A slip ring turns with a hollow hub, while its 5 mm rotor stub must stand still and the two 2 mm wire bundles leaving the stub must not rub on the hub. From the underside of a fixed disc, on the hub's axis, the hub's 7.3 mm bore starts 0.5 mm up and ends at the slip ring 17.8 mm up, with the stub reaching 4 mm down from there; the disc has M2.5 threads 8 and 14 mm to one side of the axis, and on the other side a 22 mm motor hangs below it, centred 13.5 mm away. The wires already carry plugs when this piece is fitted, the torque is only the slip ring's friction, and ten pieces are needed a year.

The holder has to be a thin sleeve inside a turning bore, with a foot outside it. I print both as one piece in PA12; the load is tiny and ten a year justify no tool.

The sleeve is 6.8 mm outside, which leaves 0.25 mm to the hub all round. Its 5.1 mm bore takes the stub and both bundles, and the wall is 0.85 mm. It rises 17.26 mm, so it takes in 3.5 mm of the stub and ends 0.5 mm below the slip ring. The stub has 0.1 mm of play in the bore and would turn there, so I bed it in a little silicone, none of which may reach the hub.

A 2 mm slit runs the full length, because the plugs would not pass the bore: the wires are laid in from the side. The foot is 2 mm thick and 9 mm wide, takes both screws on the side away from the motor, and is cut back to leave 0.3 mm to the motor's case.

The part in CadQuery (millimetres):

```python
"""Slip ring tether. Holds the slip ring's rotor still and keeps its wires off the turning hub; they are laid in through the slit."""

import cadquery as cq

PLATE = 4.76
CLEAR = {2.5: 2.9, 3: 3.4, 4: 4.5, 5: 5.5}  # ISO 273 medium
CAP_LOW = -18
RETAINER_T = 3
STAY_L = 153
SERVO_D = 22
PAN_MODULE = 0.5
PAN_TEETH = 36
PAN_PINION_TEETH = 18
PAN_SEAT = 10
PAN_WAY = 7.3
PAN_CENTRES = PAN_MODULE * (PAN_TEETH + PAN_PINION_TEETH) / 2
DISC_T = PLATE
SLIP_Z = -161
SLIP_STUB = (5, 4)
TETHER_T, TETHER_SCREWS = 2, [(-8, 0), (-14, 0)]
DISC_Z = CAP_LOW - RETAINER_T - STAY_L - DISC_T


def block(xs, width, zs):
    return (
        cq.Workplane("XY")
        .box(xs[1] - xs[0], width, zs[1] - zs[0], centered=(False, True, False))
        .translate((xs[0], 0, zs[0]))
    )


top, motor = SLIP_Z - 0.5 - DISC_Z, PAN_CENTRES - SERVO_D / 2 - 0.3

tether = (
    block((TETHER_SCREWS[1][0] - 3.5, PAN_WAY), 9, (-TETHER_T, 0))
    .edges("|Z")
    .fillet(2)
    .union(cq.Workplane("XY").circle(PAN_WAY / 2 - 0.25).extrude(top))
    .cut(block((motor, PAN_CENTRES), PAN_SEAT, (-TETHER_T, 0.3)))
    .cut(cq.Workplane("XY").circle((SLIP_STUB[0] + 0.1) / 2).extrude(top, both=True))
    .cut(block((0, PAN_WAY), 2, (-TETHER_T, top)))
    .cut(cq.Workplane("XY").pushPoints(TETHER_SCREWS).circle(CLEAR[2.5] / 2).extrude(-TETHER_T))
)

result = tether
```
